10,000 a year: the front of a cabinet drive, through which all connectors, keys and digits are reached. x runs up from the foot, z across, d forward; the drive is 160 × 85.

- Side covers end at d 135. Their end walls have windows at d 129.5 to 132.3, round z 14 and 69.5.
- Power headers: x 26.9 to 44.7 and 56.9 to 100.1, z 35.6 to 47, front d 149.7. Their keys, 5 wide at x 40.8, 65.5 and 91, rise to z 48.4.
- Bus socket: x 99.9 to 131.5, z 8 to 21.8. D-sub: centre x 68.8, z 14.3. Encoder socket: x 23.3 to 35.7, z 8 to 15.2.
- Earth plate: x 6.8 to 17.2, z 59.5 to 80.
- Lamp, lit until the DC link is drained: x 127.5, z 33.
- Holder for the encoder's battery: its two rails on the foot, z 3.3 to 5.3, 3 high, and z 31.5 to 33.7, 4 high, go on from the side cover.
- Display board: face d 142.5, held here; keys 5 mm across at x 141, z 13.5 to 40.5, pitch 9; digits at x 150, z 12 to 42.
- Door: two eyes, 2.2 bore, 2 thick, axis x 157, d 147, outer faces z 3.7 and 49.8. Its catch, z 25 to 29, hooks under an edge at x 136, d 144.4. It must stay open by itself.
- IP20; flame-retardant.

Most openings follow parts fixed elsewhere, so the cover must sit exactly and still come off by hand. It is a moulded PC-ABS V0 shell, 15 mm deep with 2.5 mm walls. Four hooks, 9 mm wide, catch in the side covers' windows.

The power header openings have 0.4 mm of play all round, enough to slip over them and too little for a finger.

Two bosses carry the display board at d 142.5, with 1.8 mm holes for 2.2 mm tapping screws.

The door's eyes turn on stubs 2 mm across, moulded in two slots. Each slot is 3 mm wide for a 2 mm eye, so a bowed door can pass the 0.9 mm stub. Between the slots, slits on three sides free a tongue about 12 mm long with a rounded nub. The door rides over the nub and then rests on it, open. Slides form the end walls with hooks, hinge slots and slits.

The battery holder's rails don't yet match the side cover's. Both are drawn 4 mm high and 0.3 mm too wide, so the lower one stands 1 mm proud of the rail that it continues. Each must get the side cover's height and width.

The part in build123d (millimetres):

```python
"""Front cover, in the drive's place: x and z as in the brief, d = -y, from 0 at the drive's back."""

from math import radians, tan
from build123d import *

DRAFT_IN = 2
BOARD_T = 1.6
HEIGHT, DEPTH, WIDTH, WALL = 160, 150, 85, 2.5
SEAM_D = 135
POWER_Z = 34
EARTH_X = 12
EARTH_W = 10.5
EARTH_Z = (59.5, 80)
FRONT_HOOKS, HOOK_W, HOOK_WINDOW = (14, 69.5), 9, (129.5, 132.3)
LAP, BARB = 1.2, 0.5  # the outer leaf of a lap joint, and how far a hook catches
HEADER_PITCH = 5.08
MAINS_X = 78.5
MOTOR_X = 35.8
HEADER_H = 11.4
RJ45_X, DSUB_X, FIREWIRE_X, LAMP_AT = 115.7, 68.8, 29.5, (127.5, 33)
DOOR_X = 135
HINGE_AT = (157, 147)
HINGE_D = 2
HINGE_Z = (4.7, 48.8)
EYE_T = 2
EYE_PLAY = 0.1
STUB_L = 0.9
TONGUE_Z = (25, 29)
TONGUE_ROOT = 136.5
TONGUE_SLIT = 1
NUB_D = 148.3
NUB_R = 0.6
CATCH_X = DOOR_X + 1
CATCH_D = 144.4
CATCH_Z = (25, 29)
KEY_X, KEY_ROW, KEY_D, DIGIT_X, DIGIT_ROW = 141, (13.5, 22.5, 31.5, 40.5), 5, 150, (12, 19.5, 27, 34.5, 42)  # behind the door
DISPLAY_D = 142.5
DISPLAY_SCREWS = ((141.5, 6.3), (146, 52))
POWER_TOP = POWER_Z + BOARD_T
CUT = Mode.SUBTRACT
FRONT = Plane.XZ  # the drive's front: x, z, depth
FOOT = Plane(origin=(0, 0, 0), x_dir=(0, -1, 0), z_dir=(-1, 0, 0))  # the drive's foot: depth, z, outward
MIDDLE = Plane.YZ.offset(HEIGHT / 2)


def pads(boxes, w0, w1, draft=0, r=0, on=Plane.XY, mode=Mode.ADD):
    """Rectangles (u0, u1, v0, v1) on a plane, extruded from w0 to w1."""
    with BuildSketch(on.offset(w0)) as sketch:
        for u0, u1, v0, v1 in boxes:
            with Locations(((u0 + u1) / 2, (v0 + v1) / 2)):
                RectangleRounded(abs(u1 - u0), abs(v1 - v0), r) if r else Rectangle(abs(u1 - u0), abs(v1 - v0))
    extrude(sketch.sketch, amount=abs(w1 - w0), dir=on.z_dir * (1 if w1 > w0 else -1), taper=draft, mode=mode)


def pad(u0, u1, v0, v1, w0, w1, **how):
    pads([(u0, u1, v0, v1)], w0, w1, **how)


def brick(x0, x1, d0, d1, z0, z1, **how):
    pad(x0, x1, -d1, -d0, z0, z1, **how)


def plan(points):
    return [(x, -d) for x, d in points]


def prism(points, w0, w1, draft=0, on=Plane.XY, mode=Mode.ADD):
    with BuildSketch(on.offset(w0)) as sketch:
        with BuildLine():
            Polyline(*points, close=True)
        make_face()
    extrude(sketch.sketch, amount=abs(w1 - w0), dir=on.z_dir * (1 if w1 > w0 else -1), taper=draft, mode=mode)


def turned(profile, at=((0, 0),), on=Plane.XY, mode=Mode.ADD):
    """A profile of (radius, height), revolved about the plane's normal at each place."""
    with BuildPart(mode=Mode.PRIVATE) as one:
        with BuildSketch(Plane.XZ):
            with BuildLine():
                Polyline(*profile, close=True)
            make_face()
        revolve(axis=Axis.Z)
    add([one.part.moved(on.location * Pos(u, v)) for u, v in at], mode=mode)


def posts(at, d, w0, w1, draft=0, **how):
    turned([(0, w0), (d / 2, w0), (d / 2 - abs(w1 - w0) * tan(radians(draft)), w1), (0, w1)], at, **how)


def edges_at(part, axis, value):
    return part.edges().filter_by(lambda e: all(abs(Vector(e @ t).dot(axis.direction) - value) < 1e-4 for t in (0, 0.4, 1)))


def both_ends(shape, mode):
    add([shape, shape.mirror(MIDDLE)], mode=mode)


def hook(root, catch, tip):
    """A snap hook's section: the inner leaf of a lap joint from root to tip, with its barb outward at catch."""
    way = 1 if tip > root else -1
    return [(LAP + 0.1, root), (WALL, root), (WALL - 0.15, tip), (LAP + 0.2, tip), (LAP - BARB, catch + way * 0.6), (LAP - BARB, catch), (LAP + 0.1, catch)]


RAILS = ((31.5, 33.7, 4), (3.3, 5.3, 3))  # battery holder's rails on the foot: from z, to z, height on the side cover; here both are 4 high and 0.3 wider


def header_window(x, ways, play=0.0):
    half = ways * HEADER_PITCH / 2 + 1.3 + play
    return x - half, x + half, POWER_TOP - play, POWER_TOP + HEADER_H + play


HEADER_KEYS = (MOTOR_X + 5, MAINS_X - 13, MAINS_X + 12.5)
KNOCKOUT = (5.3, 17, 7, 26)


def front_cover_room():
    with BuildPart() as room:
        pad(WALL, HEIGHT - WALL, WALL, WIDTH - WALL, SEAM_D, DEPTH - WALL, draft=1, on=FRONT)
    return room.part


EYE_FACES = [(z - way * EYE_T / 2, way) for z, way in zip(HINGE_Z, (1, -1))]


def hinge_slots():
    """Each is wider than its eye by the stub that the eye passes."""
    return [(HINGE_AT[0] - 3.4, HEIGHT + 1, *sorted((z - way * EYE_PLAY, z + way * (EYE_T + STUB_L)))) for z, way in EYE_FACES]


def catch_window():
    """It widens toward the front, where the door's catch swings out."""
    with BuildPart() as window:
        prism(plan([(CATCH_X, CATCH_D), (CATCH_X + 1.6, CATCH_D), (CATCH_X + 1.7, DEPTH), (CATCH_X - 0.4, DEPTH)]), CATCH_Z[0] - 0.5, CATCH_Z[1] + 0.5)
    return window.part


inside = DEPTH - WALL
with BuildPart() as part:
    prism([(SEAM_D, 0), (DEPTH, 0.2), (DEPTH, WIDTH - 0.2), (SEAM_D, WIDTH)], 0, -HEIGHT, on=FOOT)
    fillet(edges_at(part, Axis.Y, -DEPTH).sort_by(Axis.X)[-1], HEIGHT - HINGE_AT[0])
    chamfer(edges_at(part, Axis.Y, -DEPTH).filter_by(lambda e: e.center().X < 150), 0.6)
    add(front_cover_room(), mode=CUT)
    # Hinge stubs in two slots, the tongue with its nub, and the display board's bosses
    pads([(HINGE_AT[0] - 2, HEIGHT - 1, z0 - 1.7, z1 + 1.7) for _, _, z0, z1 in hinge_slots()], inside, HINGE_AT[1] - 2, 1, on=FRONT)
    pads(hinge_slots(), DEPTH, HINGE_AT[1] - 3.4, -1, on=FRONT, mode=CUT)
    for z, way in EYE_FACES:
        posts(plan([HINGE_AT]), HINGE_D, z - way * 0.5, z + way * (STUB_L - EYE_PLAY))
    z0, z1 = TONGUE_Z
    pads([(HINGE_AT[0] - TONGUE_SLIT, HINGE_AT[0], 1 - inside, -DEPTH), (HINGE_AT[0], HEIGHT, -NUB_D, -DEPTH)], z0, z1, mode=CUT)
    pads([(HINGE_AT[0] - TONGUE_SLIT, HEIGHT + 1, *span) for span in ((z0 - TONGUE_SLIT, z0), (z1, z1 + TONGUE_SLIT))], DEPTH, TONGUE_ROOT, on=FRONT, mode=CUT)
    brick(HEIGHT - 2 * NUB_R, HEIGHT, HINGE_AT[1], NUB_D, z0, z1)
    posts(plan([(HEIGHT - NUB_R, NUB_D)]), 2 * NUB_R, z0, z1)
    posts(DISPLAY_SCREWS, 5.2, inside, DISPLAY_D, draft=1, on=FRONT)
    posts(DISPLAY_SCREWS, 1.8, DISPLAY_D, inside + 0.8, draft=0.6, on=FRONT, mode=CUT)
    # Windows
    windows = [header_window(MAINS_X, 8, 0.4), header_window(MOTOR_X, 3, 0.4), *[(x - 2.9, x + 2.9, 45, POWER_TOP + HEADER_H + 1.8) for x in HEADER_KEYS],
               *[(x - 1, x + 1, POWER_TOP - 1.4, POWER_TOP) for x in HEADER_KEYS[1:]], (RJ45_X - 16.7, RJ45_X + 16.7, 7.3, 23), (DSUB_X - 16.5, DSUB_X + 16.5, 7.2, 21.6), (FIREWIRE_X - 8, FIREWIRE_X + 8, 7, 17),
               (DIGIT_X - 4.3, DIGIT_X + 4.3, DIGIT_ROW[0] - 3.8, DIGIT_ROW[-1] + 3.8)]
    pads(windows, DEPTH, inside, on=FRONT, mode=CUT)
    pad(CATCH_X - 1.5, CATCH_X + 0.1, CATCH_Z[0] - 0.3, CATCH_Z[1] + 0.3, inside, CATCH_D, draft=1, on=FRONT)
    add(catch_window(), mode=CUT)
    pad(EARTH_X - EARTH_W / 2 - 0.5, EARTH_X + EARTH_W / 2 + 0.5, EARTH_Z[0] - 0.6, EARTH_Z[1] + 0.6, DEPTH, inside, r=1.2, on=FRONT, mode=CUT)
    posts([LAMP_AT], 2.5, DEPTH, inside, on=FRONT, mode=CUT)
    posts([(KEY_X, z) for z in KEY_ROW], KEY_D + 0.4, DEPTH, inside, on=FRONT, mode=CUT)
    x0, x1, z0, z1 = KNOCKOUT
    with BuildSketch(FRONT.offset(inside)):
        with Locations(((x0 + x1) / 2, (z0 + z1) / 2)):
            RectangleRounded(x1 - x0, z1 - z0, 1)
            Rectangle(x1 - x0 - 2.4, z1 - z0 - 2.4, mode=CUT)
            Rectangle(x1 - x0, 1.2, mode=CUT)
    extrude(amount=WALL, mode=CUT)
    with BuildPart(mode=Mode.PRIVATE) as hooks:
        for z in FRONT_HOOKS:
            prism(plan(hook(SEAM_D, HOOK_WINDOW[1] - 0.1, HOOK_WINDOW[0] + 0.1)), z - HOOK_W / 2, z + HOOK_W / 2)
    both_ends(hooks.part, Mode.ADD)
    pads([(SEAM_D + 1, SEAM_D + 11, z0, z1 + 0.3) for z0, z1, _ in RAILS], 0, 4, DRAFT_IN, on=FOOT)

result = part.part
```
